Close the rear of a robot's cross beam. The beam is a profile 460 long and 104 high. A channel 64 high runs along the middle of its rear face, holding a stepper motor and leads.

From the middle of that face, x to the machine's right:

- M3 threads 5 deep at x -200, 0 and 200, heights ±41.
- The motor is 56 mm square, centred at x -198. It runs warm, and its back ends 1 mm inside the rear face. Its plug reaches to x -164.
- Left of x -231 another plate lies on the same plane.
- Fingers must not reach the motor or leads. The cover comes off for service.
- It bears no load but knocks and its own weight. The rear of the machine is in sight.
- 500 a year.

Only 1 mm separates the motor from the beam's rear face, so nothing may reach inward. That calls for a flat sheet: 5052-H32, 1.5 mm thick, laser-cut and anodised.

At 459 x 102 mm it stays 0.5 mm inside the beam's ends and 1 mm inside its top and bottom, so slight errors do not show as an overhang. It also keeps 1.5 mm from the neighbouring plate.

Eight upright slots, 44 x 4 mm at 9 mm pitch, six over the motor and its plug and two just past the plug, open about 1,380 mm². Being upright, they let warm air leave at the top and cool air enter lower down, and 4 mm is too narrow for a finger. They end 22 mm from the centre line, well clear of the screw rows at 41 mm. Six 3.4 mm holes take the M3 screws.

The model, in CadQuery:

```python
"""Beam back."""

import cadquery as cq

BOTH = (-1, 1)
CLEARANCE = {3: 3.4, 4: 4.5, 5: 5.5, 6: 6.6, 8: 9.0, 10: 11.0}
base_half = 230
x_motor_x = -198
panel_t = 1.5
beam_half = 52
back_screws = [(x, s * 41) for x in (-200, 0, 200) for s in BOTH]

back = (
    cq.Workplane("XY")
    .box(2 * base_half - 1, 2 * beam_half - 2, panel_t, centered=(True, True, False))
    .edges("|Z")
    .fillet(2)
    .faces(">Z")
    .workplane(origin=(0, 0, 0))
    .pushPoints(back_screws)
    .hole(CLEARANCE[3])
    .faces(">Z")
    .workplane(origin=(x_motor_x + 14, 0, 0))
    .rarray(9, 1, 8, 1)
    .slot2D(44, 4, 90)
    .cutThruAll()
)

result = back
```
